This piece fixes a folding-arm hinge to a drone's frame, in a recess 18.7 mm across and 0.5 deep with a flat 7.95 from the axis, by two M1.6 screws on a 15 mm circle, one 45° clockwise from the flat, seen from the frame, and one opposite; 22 mm across is free. In front of the frame's face, a hardened cam seats at 1.3 mm and the shaft's 10.4 mm head at 3.6; the cam has a 7.2 mm hub and five keys (1.78 wide, 1 high, 5° taper a side, out to radius 4.9) at 25, 85, 145, 265 and 325° anticlockwise from the flat, seen from the frame, and an 11.2 mm sleeve turns round it, down to 0.25 mm from its seat. It passes on 1 N m of torque and 1.5 N m of bending, outdoors, and we need 500,000 a year.

At 500,000 a year a shape with a pocket, slots and a spigot belongs in a die, so this is A380 aluminium, die cast, drilled and painted with the fitting faces masked. The pocket, slots and bore all open along the die's travel, and the rim has 1° of draft.

The disc is 20 mm across and 2.8 thick. A 0.4 mm spigot with the recess's flat centres it and sets its angle. The pocket is 11.6 mm wide, which leaves 0.2 mm round the sleeve and shrouds its mouth.

The slots are 1.7 mm wide against keys of 1.78, so each key wedges on both flanks. At 1 N m each key pushes with about 45 N on 1 mm², which the casting bears. The 7.7 mm bore clears the cam's hub, leaving the keys to locate it. A raised hub 0.8 mm high brings the metal out to the shaft's head. The ejector pads are sunk 0.1 mm, so their marks stay below the face.

CAD program (CadQuery, mm):

```python
"""Flange. Z runs along the hinge's axis toward the frame, whose face is at Z = FLANGE_T; the flat is toward +Y."""

import math

import cadquery as cq

PLAY = 0.1
GAP = 0.2
DRAFT = 1
POCKET_DRAFT = 2
KEY_DRAFT = 5
FLANGE_D, FLANGE_T, FLANGE_FLAT, FLAT_BLEND, FLANGE_EDGE = 20, 2.8, 8.6, 2, 0.25
HUB_D, HUB_H = 11.2, 0.8
SPIGOT_INSET, SPIGOT_H, SPIGOT_EDGE = 0.7, 0.4, 0.15
SCREWS, SCREW_HOLE_D, SCREW_PCD, SCREW_ANGLE = 2, 1.8, 15, 45  # ISO 273 medium clearance for the frame's M1.6 screws
EJECTOR_D, EJECTOR_DEPTH, EJECTOR_PCD, EJECTOR_ANGLES = 1.7, 0.1, 15.4, (-4, 74)
HUB_BORE, POCKET_D, POCKET_FLOOR = 7.7, 11.6, 1.5
KEYS, KEY_STEP, KEY_W, KEY_H, KEY_REACH, KEY_R = 5, 60, 1.7, 1, 4.9, 0.2  # the cam's keys, which fit one way
SWING = 170  # from open to folded
PEAKS = 2
PRELOAD = (360 / PEAKS - SWING) / 2  # degrees by which the cam and its slots are turned clockwise, seen from the frame
FLANGE_H = FLANGE_T + SPIGOT_H


def horizontal(edge):
    return edge.BoundingBox().zlen < 0.01


def flange_outline(inset=0):
    """A circle with one flat, blended at its ends, on the flange's back."""
    radius = FLANGE_D / 2 - inset
    flat = FLANGE_FLAT - inset
    # Centre of the blend, and where it meets the circle
    x, y = math.sqrt((radius - FLAT_BLEND) ** 2 - (flat - FLAT_BLEND) ** 2), flat - FLAT_BLEND
    scale = radius / (radius - FLAT_BLEND)
    return (
        cq.Workplane("XY", origin=(0, 0, FLANGE_T))
        .moveTo(x, flat)
        .lineTo(-x, flat)
        .tangentArcPoint((-x * scale, y * scale), relative=False)
        .threePointArc((0, -radius), (x * scale, y * scale))
        .tangentArcPoint((x, flat), relative=False)
        .close()
    )


def keys(width, reach, height):
    """The keys under the cam, or their slots in the flange."""
    outline = cq.Sketch().rect(KEY_W, width).vertices().fillet(KEY_R)
    key = (
        cq.Workplane("XY", origin=(reach - KEY_W / 2, 0, 0))
        .placeSketch(outline)
        .extrude(-height, taper=KEY_DRAFT)
    )
    star = key
    for i in range(1, KEYS):
        star = star.union(key.rotate((0, 0, 0), (0, 0, 1), i * KEY_STEP))
    return star


def pocket():
    """The flange's seat for the cam, which also shrouds the sleeve's mouth."""
    slots = keys(KEY_W, KEY_REACH + GAP, KEY_H + PLAY)
    mouth = POCKET_D / 2 + FLANGE_H * math.tan(math.radians(POCKET_DRAFT))
    seat = (
        cq.Workplane(obj=cq.Solid.makeCone(POCKET_D / 2, mouth, FLANGE_H))
        .faces("<Z")
        .edges()
        .fillet(FLANGE_EDGE)
        .union(slots.rotate((0, 0, 0), (0, 0, 1), -PRELOAD))
    )
    return seat.translate((0, 0, POCKET_FLOOR))


flange = flange_outline().extrude(-FLANGE_T, taper=DRAFT)
# Hub under the shaft's head, and spigot that centres it in the frame
flange = (
    flange.union(cq.Workplane("XY").circle(HUB_D / 2).extrude(-HUB_H))
    .edges()
    .filter(horizontal)
    .fillet(FLANGE_EDGE)
)
spigot_edges = cq.selectors.BoxSelector(
    (-FLANGE_D / 2 + SPIGOT_INSET - 0.1, -FLANGE_D / 2 + SPIGOT_INSET - 0.1, FLANGE_T - 0.1),
    (FLANGE_D / 2 - SPIGOT_INSET + 0.1, FLANGE_FLAT - SPIGOT_INSET + 0.1, FLANGE_H + 0.1),
    boundingbox=True,
)
flange = (
    flange.union(flange_outline(SPIGOT_INSET).extrude(SPIGOT_H))
    .edges(spigot_edges)
    .filter(horizontal)
    .fillet(SPIGOT_EDGE)
)
flange = (
    flange.cut(pocket())
    .copyWorkplane(cq.Workplane("XY"))
    .circle(HUB_BORE / 2)
    .cutThruAll()
    .polarArray(SCREW_PCD / 2, SCREW_ANGLE, 360, SCREWS)
    .circle(SCREW_HOLE_D / 2)
    .cutThruAll()
)
# Two pairs of sunk ejector pads
for angle in EJECTOR_ANGLES:
    flange = (
        flange.polarArray(EJECTOR_PCD / 2, angle, 360, 2)
        .circle(EJECTOR_D / 2)
        .cutBlind(EJECTOR_DEPTH)
    )

result = flange
```
